- Top member of a folding two-blade propeller; it holds the upper ends of both blade pivots.
- Datum: rotor axis. The pivots stand 26 mm either side of it.
- Each pivot is a 6 mm bush with an M4 screw through it. The bush's end stands 3.25 mm above this part's lower face and has to be held sideways over its last 1.5 mm.
- Round each bush lies a wave spring, 11.6 mm across and 2 mm high at work. It starts 0.25 mm below this part's lower face.
- Four M3 screws of the hub lie below on an 18 mm circle, two in line with the pivots and two across. A key should reach them with this part in place.
- At 5,100 rpm each blade pulls outward with 1.5 kN; half of that comes here.
- Outdoors. 900 needed a year.

The plate is a tie between two pivots, each pulling 750 N. I mill it from 7075, 3.5 mm thick with a 13 mm waist. At the key holes, the weakest section, (13 - 4) x 3.5 = 31.5 mm² carries 24 MPa.

The waist also gives access: the two hub screws across the plate lie 9 mm out, beyond its 6.5 mm half-width. The two in line get 4 mm holes.

From below, each pivot has a 12 mm seat, 1.75 mm deep, for the spring, and a 6 mm seat 1.5 mm deeper for the bush. Together they would leave only 0.25 mm under the screw head. A 2 mm dome on top brings that to 2.25 mm. The domes also have six flutes each.

The outline is the same on both sides of the axis, so the plate adds no imbalance by design.

The model, in CadQuery:

```python
"""Hub plate."""

import math
import cadquery as cq

M4_CLEAR = 4.3
PROP_PCD = 18
BLADE_PIVOT = 26
ROOT_R = 9.5
WAVE_H = 2
WAVE_SEAT_D = 12
BLADE_PLAY = 0.25
WAVE_SEAT = WAVE_H - BLADE_PLAY
HUB_PLATE_T, HUB_PLATE_WAIST, HUB_DOME_D, HUB_DOME_H, HUB_KEY_HOLE = 3.5, 13, 13, 2, 4
HUB_FLUTES, HUB_FLUTE_D = 6, 4.2  # round each dome
BUSH_D = 6
BUSH_SEAT = 1.5


def polar(r, angle):
    return r * math.cos(math.radians(angle)), r * math.sin(math.radians(angle))


PROP_SCREWS = [polar(PROP_PCD / 2, a) for a in (0, 90, 180, 270)]
BLADE_PIVOTS = [(BLADE_PIVOT, 0), (-BLADE_PIVOT, 0)]
HUB_FLUTE_PLACES = [(x + u, v) for x, _ in BLADE_PIVOTS for u, v in (polar(HUB_DOME_D / 2, 360 * k / HUB_FLUTES) for k in range(HUB_FLUTES))]


def pegs(places, diameter, height, z=0):
    return cq.Workplane("XY", origin=(0, 0, z)).pushPoints(places).circle(diameter / 2).extrude(height)


plate = (
    cq.Workplane("XY")
    .rect(2 * BLADE_PIVOT, HUB_PLATE_WAIST)
    .extrude(HUB_PLATE_T)
    .union(pegs(BLADE_PIVOTS, 2 * ROOT_R, HUB_PLATE_T))
    .edges("|Z")
    .filter(lambda e: abs(abs(e.Center().y) - HUB_PLATE_WAIST / 2) < 0.01)
    .fillet(10)
    .cut(pegs(PROP_SCREWS[::2], HUB_KEY_HOLE, HUB_PLATE_T))
    .union(pegs(BLADE_PIVOTS, HUB_DOME_D, HUB_DOME_H, HUB_PLATE_T))
    .faces(">Z")
    .edges()
    .chamfer(HUB_DOME_H - 0.5)
    .cut(pegs(HUB_FLUTE_PLACES, HUB_FLUTE_D, HUB_DOME_H, HUB_PLATE_T))
    .cut(pegs(BLADE_PIVOTS, M4_CLEAR, HUB_PLATE_T + HUB_DOME_H))
    .cut(pegs(BLADE_PIVOTS, WAVE_SEAT_D, WAVE_SEAT))
    .cut(pegs(BLADE_PIVOTS, BUSH_D, WAVE_SEAT + BUSH_SEAT))
)

result = plate
```
